This is the fixed core of a drone's rotor motor: it holds the wound stator outside and two bearings inside, and passes 120 N of lift and 3.3 N m of torque into the pod below. Heights run from the floor of a round recess in the pod, 40.05 mm across and 1 mm deep: four M3 screws come from below on a 14.5 mm radius, reaching in 5 mm; the stator, 36 mm in bore and 22 high, starts at 6.5 mm; the 10 x 22 x 6 bearings fill 3 to 9 mm and 23.5 to 29.5 mm, with a 13 mm spacer turning between them and a wave washer, 1.2 mm high when it gives its 30 N, under the upper one. The rotating bell passes 30.5 mm up, lift pulls the shaft upward through the lower bearing, and 360 are needed a year.

Everything here is round and must run true to one axis, so the part is turned from 6061 bar, and the holes are drilled in a jig.

The 40 mm foot drops into the pod's recess and centres the motor. Four M3 threads, 7 mm deep, take the screws. At 3.3 N m each sees 3.3 / (4 x 0.0145) = 57 N sideways. Above the foot the barrel is 35.96 mm across, so the stator slides on with room for adhesive and rests on the foot's shoulder.

The two bearing seats differ on purpose:

- **Lower, 21.99 mm:** a press fit. The bore narrows to 18 mm above it, and lift pushes the outer ring against that shoulder.
- **Upper, 22.02 mm:** a sliding fit, so that the wave washer on its floor can set the preload before the ring is fixed with retaining compound.

The 18 mm waist clears the turning spacer. Eight 4 mm holes through the wall save weight and leave about 1.5 mm on either side.

The model, in CadQuery:

```python
"""Stator carrier. The floor of the pod's recess, from which the brief counts heights, lies at z = 12 here."""

import cadquery as cq

FOOT_Z, FOOT_D, MOTOR_SCREW_R = 12, 40, 14.5
STATOR_Z = 18.5
STATOR_BORE = 36
BEARING = (10, 22, 6)  # 6900-2RS with C3 clearance, since both rings of the lower one are pressed
BEARING_ZS = (15, 35.5)
CARRIER_TOP = BEARING_ZS[1] + BEARING[2]
CARRIER_OUTSIDE = [(FOOT_D / 2 - 0.5, FOOT_Z), (FOOT_D / 2, FOOT_Z + 0.5), (FOOT_D / 2, STATOR_Z), (STATOR_BORE / 2 - 0.02, STATOR_Z),
                   (STATOR_BORE / 2 - 0.02, CARRIER_TOP - 0.5), (STATOR_BORE / 2 - 0.52, CARRIER_TOP)]
CARRIER_WAIST, CARRIER_TAP, SEAT_LEAD_IN, SEAT_D = 18, 7, 0.3, BEARING[1] - 0.01  # the lower seat, which takes the thrust, has the tolerance M6
SLIDING_SEAT_D = BEARING[1] + 0.02  # G6: the upper bearing slides until a wave washer has set the preload, and retaining compound then keeps its ring from creeping round
PRELOAD_H = 1.2
CARRIER_HOLES, CARRIER_HOLE_D = 8, 4  # to save weight

seat, sliding, waist, floor = SEAT_D / 2, SLIDING_SEAT_D / 2, CARRIER_WAIST / 2, BEARING_ZS[1] - PRELOAD_H
inside = [(sliding + SEAT_LEAD_IN, CARRIER_TOP), (sliding, CARRIER_TOP - SEAT_LEAD_IN), (sliding, floor), (waist, floor), (waist, BEARING_ZS[0] + BEARING[2]),
          (seat, BEARING_ZS[0] + BEARING[2]), (seat, FOOT_Z + SEAT_LEAD_IN), (seat + SEAT_LEAD_IN, FOOT_Z)]
carrier = (
    cq.Workplane("XZ")
    .polyline(CARRIER_OUTSIDE + inside)
    .close()
    .revolve(360, (0, 0), (0, 1))
    .copyWorkplane(cq.Workplane("XY", origin=(0, 0, FOOT_Z)))
    .polarArray(MOTOR_SCREW_R, 45, 360, 4)
    .circle(3 / 2)
    .cutBlind(CARRIER_TAP)
    .copyWorkplane(cq.Workplane("XY", origin=(0, 0, FOOT_Z)))
    .polarArray(MOTOR_SCREW_R, 180 / CARRIER_HOLES, 360, CARRIER_HOLES)
    .circle(CARRIER_HOLE_D / 2)
    .cutBlind(CARRIER_TOP - FOOT_Z)
)

result = carrier
```
